- This part is the coloured line between the lower front panel and the metal trim above it on a laser cutter, and it joins the two.
- Coordinates: x from the machine's middle, y back from the panel's face, z from the floor.
- Lower panel: top edge at z 425 up to x 580, rising straight to x 750, z 590, then level to the right. A tab behind the trim stands up to z 453.
- Trim: front face at y 12, left side face at x -1118, corner radius 43 mm. It must be adjustable by 4 mm up or down before it is fixed.
- On the left side the line continues in another strip, z 427 to 453, which starts at y 109.5.
- No fixing may show from outside.
- Load: clamping only. Indoor workshop, wiped clean.
- 300 a year.

The line has to meet the side strip, so it runs from z 427 to 453 and turns the left corner to y 108, 1.5 mm short of its neighbour. At the right it follows the panel's step with a gap of just under 3 mm, which opens to about 7 mm at the foot, where the knee is rounded, and is about 107 mm wide at its top edge. The knees are rounded to 60 mm.

It is laser cut from 1.52 mm DC01 and powder coated red. The only forming is the corner, rolled to 43 mm inside so that it lies on the trim.

Six 4 mm holes take flush press-in studs: five 380 mm apart at z 441, and one in the wide end at x 660, z 550. The five pass back through trim and panel tab to nuts behind, the sixth through the trim alone, as the panel has no tab there, so nothing shows in front. The strip itself needs no slots: the height adjustment is left to the trim.

The sixth stud is there for the wide end. Without it that end runs 305 mm from the last stud, at x 480, to its tip, and a cloth that catches the tip with 5 N lifts it about 8 mm off the trim. With it 95 mm is free, and the same pull lifts the tip about 0.5 mm. The trim's designer is asked for a slot 5 mm wide and 13 mm high behind this stud, centred on it, so that the trim can still be set 4 mm up or down; a washer under the nut bridges the slot.

The part in FreeCAD (millimetres):

```python
"""Front strip."""

import math
import FreeCAD as App
import Part
from FreeCAD import Vector

REAR = Vector(0, 1, 0)


def row(count, pitch, middle=0.0):
    return [middle + (k - (count - 1) / 2) * pitch for k in range(count)]


SKIN = 1.52  # sheet gauge
HALF_WIDTH = 1130
CORNER = 55
RETURN = 108
LEDGE_Z = 425
LEDGE = 12
STRIP_Z = (427, 453)
STEP = ((580, LEDGE_Z), (750, 590))  # the white fascia steps up at the right
FLASH = ((470, STRIP_Z[1]), (615, STEP[1][1]))  # the joint strip widens beside the step
STUD_Z = 441
END_STUDS = row(5, 380, -280)
WIDE_STUD = (660, 550)  # holds the wide end to the trim alone


def outline(corners, radii):
    """The face within these corners, each rounded to its radius (0 leaves it sharp)."""
    bends = []
    for k, (p, radius) in enumerate(zip(corners, radii)):
        if not radius:
            bends.append((p, None, p))
            continue
        a = (corners[k - 1] - p).normalize()
        b = (corners[(k + 1) % len(corners)] - p).normalize()
        half = a.getAngle(b) / 2
        reach = radius / math.tan(half)
        middle = p + (a + b).normalize() * (radius / math.sin(half) - radius)
        bends.append((p + a * reach, middle, p + b * reach))
    edges = []
    for k, (start, middle, end) in enumerate(bends):
        edges.append(Part.LineSegment(bends[k - 1][2], start).toShape())
        if middle is not None:
            edges.append(Part.Arc(start, middle, end).toShape())
    return Part.Face(Part.Wire(edges))


(x0, _), (x1, z1) = STEP
low = STRIP_Z[0]

# A sheet round the left end of the bed
back = LEDGE - SKIN
x = HALF_WIDTH - back
section = outline(
    [
        Vector(-x, RETURN, low),
        Vector(-x, back, low),
        Vector(x, back, low),
        Vector(x, LEDGE, low),
        Vector(-x + SKIN, LEDGE, low),
        Vector(-x + SKIN, RETURN, low),
    ],
    [0, CORNER - back, 0, 0, CORNER - LEDGE, 0],
)
sheet = section.extrude(Vector(0, 0, z1 - low))

front = outline(
    [
        Vector(-1200, 0, low),
        Vector(x0 - 2, 0, low),
        Vector(x1 - 4, 0, z1),
        Vector(FLASH[1][0], 0, FLASH[1][1]),
        Vector(FLASH[0][0], 0, FLASH[0][1]),
        Vector(-1200, 0, STRIP_Z[1]),
    ],
    [0, 60, 0, 60, 60, 0],
)
strip = sheet.common(front.extrude(REAR * 200))

studs = [(u, STUD_Z) for u in END_STUDS] + [WIDE_STUD]
holes = [Part.makeCylinder(4 / 2, 3 * SKIN, Vector(u, back - SKIN, v), REAR) for u, v in studs]
strip = strip.cut(Part.makeCompound(holes))

result = strip.removeSplitter()
Part.show(result)
```
